Inside the motor end of a linear module, a small plug-in board joins three sensor leads to a panel socket, and needs cover from dirt that drops through an open slot. Distances run from the end plate's inner face, widths from the module's centre line, heights from its underside. The board, 37 by 21 mm, lies 1.5 to 38.5 mm from the plate, centred 41 mm out and 38 mm up, over a foot that ends at 35 mm. The socket's tail, 16 mm across, sticks 11 mm in at 50 mm height. Three 2.4 mm leads arrive from the far end, 46 mm out and 52 mm up. They are plugged in first, and the hood goes on after. The plate has 3.4 mm holes, reached from outside, at 36 mm out, 63.5 mm up, and 57 mm out, 41 mm up. A housing wall stands 26 mm out, and moving parts stay 60 mm from the plate. 1,200 a year.

Because the leads are already plugged in, the hood has to drop over them, so it is open below as well as toward the plate. It is a black ABS moulding with 1.6 mm walls, 41 mm long and 27 mm wide, reaching from 35.5 to 61 mm height. That clears the foot by 0.5 mm and holds board and socket tail.

The leads leave through a 12 mm snout, 11 mm long, slit below so that it too passes over them. It shelters the opening from above.

Two 8 mm ears meet the plate's holes. Their cored 4 mm holes take brass inserts, so M3 screws from outside can draw the hood up and be undone again. The open underside slopes 3°, which lets the core shut against the cavity without a slide; the other walls have 1° of draft.

CAD program (build123d, mm):

```python
"""Junction hood."""

import math
from build123d import *

TO_CAP = (-1, 0, 0)
LOW = (Align.CENTER, Align.CENTER, Align.MIN)
SOCKET_AT = (-41, 50)
DRAFT = 1
HOOD_L, HOOD_W, HOOD_Z, HOOD_TOP, HOOD_WALL = 41, 27, 35.5, 61, 1.6
SNOUT_AT, SNOUT_D, SNOUT_L = (-46, 52), 12, 11
SNOUT_SLIT = 7.6  # snout and end wall are open below, so that the hood drops over the plugged leads
HOOD_EARS = [(-36, 63.5), (-57, 41)]
EAR_D = 8
EAR_T = 6
INSERT_D = 4


def facing(spot, out):
    """A place whose z axis points along out."""
    return Plane(origin=spot, x_dir=(0, 1, 0) if out[0] else (1, 0, 0), z_dir=out).location


def taper(spots, out, d, length, angle, mode=Mode.ADD):
    """Drafted bosses or pins, d across at the spots and narrowing along out."""
    with Locations(*[facing(spot, out) for spot in spots]):
        Cone(d / 2, d / 2 - length * math.tan(math.radians(angle)), length, align=LOW, mode=mode)


def hood_form(inset):
    """The hood with its snout, inset from its outside; it is open below and toward the end plate."""
    y, slope = SOCKET_AT[0], math.tan(math.radians(3))
    with BuildPart() as form:
        for depth in (0, HOOD_L - inset):
            lean, rise = inset + depth * math.tan(math.radians(DRAFT)), depth * slope
            with BuildSketch(Plane.YZ.offset(-depth)):
                with Locations((y, HOOD_Z + rise)):
                    Rectangle(HOOD_W - 2 * lean, HOOD_TOP - HOOD_Z - lean - rise, align=(Align.CENTER, Align.MIN))
        loft(ruled=True)
        fillet(form.faces().sort_by(Axis.Z)[-1].edges().sort_by(SortBy.LENGTH)[-2:], 2.5 - inset)
        if inset:
            taper([(inset - HOOD_L, *SNOUT_AT)], TO_CAP, SNOUT_D - 2 * inset, SNOUT_L + inset, DRAFT)
            for depth in (HOOD_L - inset, HOOD_L + SNOUT_L):
                with BuildSketch(Plane.YZ.offset(-depth)):
                    with Locations(SNOUT_AT):
                        Rectangle(SNOUT_SLIT - 2 * (depth - HOOD_L) * slope, SNOUT_AT[1] - HOOD_Z - depth * slope, align=(Align.CENTER, Align.MAX))
            loft(ruled=True)
        else:
            taper([(-HOOD_L, *SNOUT_AT)], TO_CAP, SNOUT_D, SNOUT_L, DRAFT)
    return form.part


def insert_pins():
    """The cored holes that the hood's inserts are melted into."""
    with BuildPart() as pins:
        taper([(0, y, z) for y, z in HOOD_EARS], TO_CAP, INSERT_D, EAR_T, 0.6)
    return pins.part


with BuildPart() as hood:
    add(hood_form(0))
    taper([(0, y, z) for y, z in HOOD_EARS], TO_CAP, EAR_D, EAR_T, DRAFT)
    add(hood_form(HOOD_WALL), mode=Mode.SUBTRACT)
    add(insert_pins(), mode=Mode.SUBTRACT)

result = hood.part
```
